Under a grinder's table hangs the bearing housing of its loading plate, with an 80 kg gearmotor below it. This part steadies the housing fore and aft. Sizes are from the housing's axis and the underside of the 20 mm table top.

- Housing: 140 mm across down to 315 mm, wider below that.
- Front apron: its inner face is 352 mm ahead of the axis, and its lower edge 128 mm down.
- The gearmotor's adapter, 300 mm across, begins 350 mm down. Its screws are reached from below.
- A 6 mm switch lead crosses from right to left, 295 mm ahead and 24 mm down.
- When the table is swung out and meets its stop, allow for the gearmotor's own weight acting level, 550 mm down.
- 40 a year, in abrasive dust.

Without a rib, the housing would hang from the 20 mm top alone, and a jolt would bend the top round it. I put one upright plate between housing and apron, in the middle of the table. It is cut by laser from 15 mm S235, welded in, and relieved and painted with the table.

At the housing the rib is 298 mm deep, so it holds nearly the whole plain length and stops above the wider foot. It stays 52 mm above the gearmotor's adapter. Towards the front its lower edge slopes up to the apron's edge.

The jolt is 80 x 9.81 = 785 N, and 785 x 0.55 = 430 N m. Even if all of it reached the shallow end, 128 mm deep, the stress would be 430,000 / 41,000 = 10 N/mm². The plate is there for stiffness.

A 20 mm hole lets the switch lead through.

CAD program (build123d, mm):

```python
"""Table rib, drawn where it stands in the machine: z = 0 is the floor, and the front is toward -y.

The housing's axis is at x = 0, y = -250, and the underside of the table top at z = 950.
"""

from build123d import *

X = Vector(1, 0, 0)
Y = Vector(0, 1, 0)
Z = Vector(0, 0, 1)
HERE = Location()
CUT = Mode.SUBTRACT
TABLE_FRONT = -612
TABLE_Z = 970
APRON_T = 10
APRON_Z = 822
TABLE_T = 20
UNDER_Z = TABLE_Z - TABLE_T
PLATE_Y = -250
HOUSING_D = 140


def both(half, middle=0):
    return middle - half, middle + half


def along(at, way):
    return Plane(origin=at, z_dir=way).location


def outline(*corners):
    """A polygon; a third number rounds that corner."""
    with BuildSketch() as sketch:
        Polygon(*[c[:2] for c in corners], align=None)
        for c in corners:
            if len(c) > 2:
                fillet(sketch.vertices().sort_by_distance((c[0], c[1], 0))[0], c[2])
    return sketch.sketch


def prism(sketch, axis, span, mode=Mode.ADD, frame=HERE):
    """Extrudes a sketch in (y, z), (x, z) or (x, y) along the third axis, over the span."""
    plane, way = {"x": (Plane.YZ, X), "y": (Plane.XZ, Y), "z": (Plane.XY, Z)}[axis]
    start = frame * Pos(way * min(span)) * plane.location
    extrude(sketch.moved(start), amount=max(span) - min(span), dir=(frame * Pos(way)).position - frame.position, mode=mode)


def rounds(d, points, way, length, mode=Mode.ADD, frame=HERE):
    with Locations(*[frame * along(p, way) * Pos(0, 0, length / 2) for p in points]):
        Cylinder(d / 2, length, mode=mode)


def drill(d, points, way, depth, frame=HERE):
    rounds(d, points, way, depth, CUT, frame)


LEAD_PASSAGE = 20
RIB_PASSAGE = (0, -545, UNDER_Z - 24)

front, back = TABLE_FRONT + APRON_T, PLATE_Y - HOUSING_D / 2
with BuildPart() as part:
    prism(outline((front, UNDER_Z), (front, APRON_Z), (-455, 652), (back, 652), (back, UNDER_Z)), "x", both(7.5))
    drill(LEAD_PASSAGE, [Vector(RIB_PASSAGE) - X * 10], X, 20)

result = part.part
```
